Each landing leg of our film drone ends on a long skid, and this piece joins the two. We need 60 a year, and crews should be able to swap a bent leg or skid with hand tools.

The leg is a 25 mm tube with a 1 mm wall, as drawn, so its bore varies a little. It has a cross hole for M3, 12 mm above its lower end, which runs from side to side, square to the skid. The skid is a 20 mm square tube that runs fore and aft, square to the leg. Its middle is 12 mm outboard of the leg's axis. Two M3 holes cross it from side to side, 17 mm ahead of and behind the leg and 6 below its top.

The worst landing puts all the load on one skid: 430 N along the leg. Grass, grit and dry ground.

Load offset first: 430 N at 12 mm is 5.2 N m on the joint with the leg. A plug inside the tube takes that without marking the tube's outside. It is 22.7 mm across and 26 long, loose enough for any 23 mm bore; the M3 cross screw draws the tube tight onto it. Bored to 17 mm, it still sees under 10 MPa.

Below, the piece sits over the skid like a saddle, 46 mm long. Its channel is 20.2 mm wide, with cheeks 3.9 mm thick and 12 deep. The cheeks carry the side load, so the two M3 bolts only hold the skid up and keep it from sliding. An 8 mm deck spreads the leg's push, and inboard of the inner cheek the underside is cut away for the nuts.

It is milled from 6061-T6 in two settings, plug and outline first, then the channel. The cross holes are drilled in a jig, and it is anodised against scratches. The outer top edge is rounded by 5 mm.

CAD program (FreeCAD, mm):

```python
"""Foot. A saddle over the skid, whose top lies on z = 0, with a spigot for the leg; +x is outboard."""

import math

import FreeCAD as App
import Part
from FreeCAD import Vector

TUBE_D = 25
M3_CLEAR = 3.4
FOOT_L, FOOT_T, FOOT_ROUND, FOOT_CHEEK, FOOT_BOLTS = 46, 8, 5, (4, 12), (17, 6)  # cheeks: thick, deep; bolts: each way, and below the skid's top
FOOT_SPIGOT, FOOT_SPIGOT_D, FOOT_BORE, FOOT_PIN = 26, 22.7, 17, 12  # the spigot enters any raw tube, and the bolt draws the tube onto it
SKID = 20
SKID_OUT = 12
SKID_PLAY = 0.2


def rounded(points, radius, z, height):
    outline = Part.makePolygon([Vector(x, y, z) for x, y in points + points[:1]])
    prism = Part.Face(outline).extrude(Vector(0, 0, height))
    return prism.makeFillet(radius, [e for e in prism.Edges if e.BoundBox.ZLength > height / 2])


FOOT_SIDES = [SKID_OUT + side * (SKID / 2 + FOOT_CHEEK[0]) for side in (-1, 1)]  # the cheeks' outer faces

inner, outer = FOOT_SIDES
heel = -TUBE_D / 2 - 1
foot = rounded(
    [(outer, -FOOT_L / 2), (outer, FOOT_L / 2), (inner, FOOT_L / 2), (heel, 6), (heel, -6), (inner, -FOOT_L / 2)],
    3, -FOOT_CHEEK[1], FOOT_CHEEK[1] + FOOT_T)

width = SKID + SKID_PLAY
for x in (SKID_OUT - width / 2, inner - width):  # the skid's channel, and the room for the nuts
    foot = foot.cut(Part.makeBox(width, FOOT_L, FOOT_CHEEK[1], Vector(x, -FOOT_L / 2, -FOOT_CHEEK[1])))

# the rounded outboard top edge
x, z = outer - FOOT_ROUND, FOOT_T - FOOT_ROUND
mid = FOOT_ROUND * math.sqrt(0.5)
top = Vector(x, -FOOT_L, FOOT_T)
corner = Vector(outer, -FOOT_L, FOOT_T)
side_end = Vector(outer, -FOOT_L, z)
profile = Part.Wire([
    Part.LineSegment(top, corner).toShape(),
    Part.LineSegment(corner, side_end).toShape(),
    Part.Arc(side_end, Vector(x + mid, -FOOT_L, z + mid), top).toShape(),
])
foot = foot.cut(Part.Face(profile).extrude(Vector(0, 2 * FOOT_L, 0)))

spigot = Part.makeCylinder(FOOT_SPIGOT_D / 2, FOOT_SPIGOT, Vector(0, 0, FOOT_T))
spigot = spigot.makeChamfer(1, [e for e in spigot.Edges if e.BoundBox.ZMin > FOOT_T + FOOT_SPIGOT - 0.1])
foot = foot.fuse(spigot).removeSplitter()
foot = foot.cut(Part.makeCylinder(FOOT_BORE / 2, FOOT_SPIGOT, Vector(0, 0, FOOT_T + 2)))

length = outer - inner
for x, y, z in [(0, 0, FOOT_T + FOOT_PIN)] + [(SKID_OUT, side * FOOT_BOLTS[0], -FOOT_BOLTS[1]) for side in (1, -1)]:
    foot = foot.cut(Part.makeCylinder(M3_CLEAR / 2, length, Vector(x - length / 2, y, z), Vector(1, 0, 0)))

result = foot.removeSplitter()
Part.show(result)
```
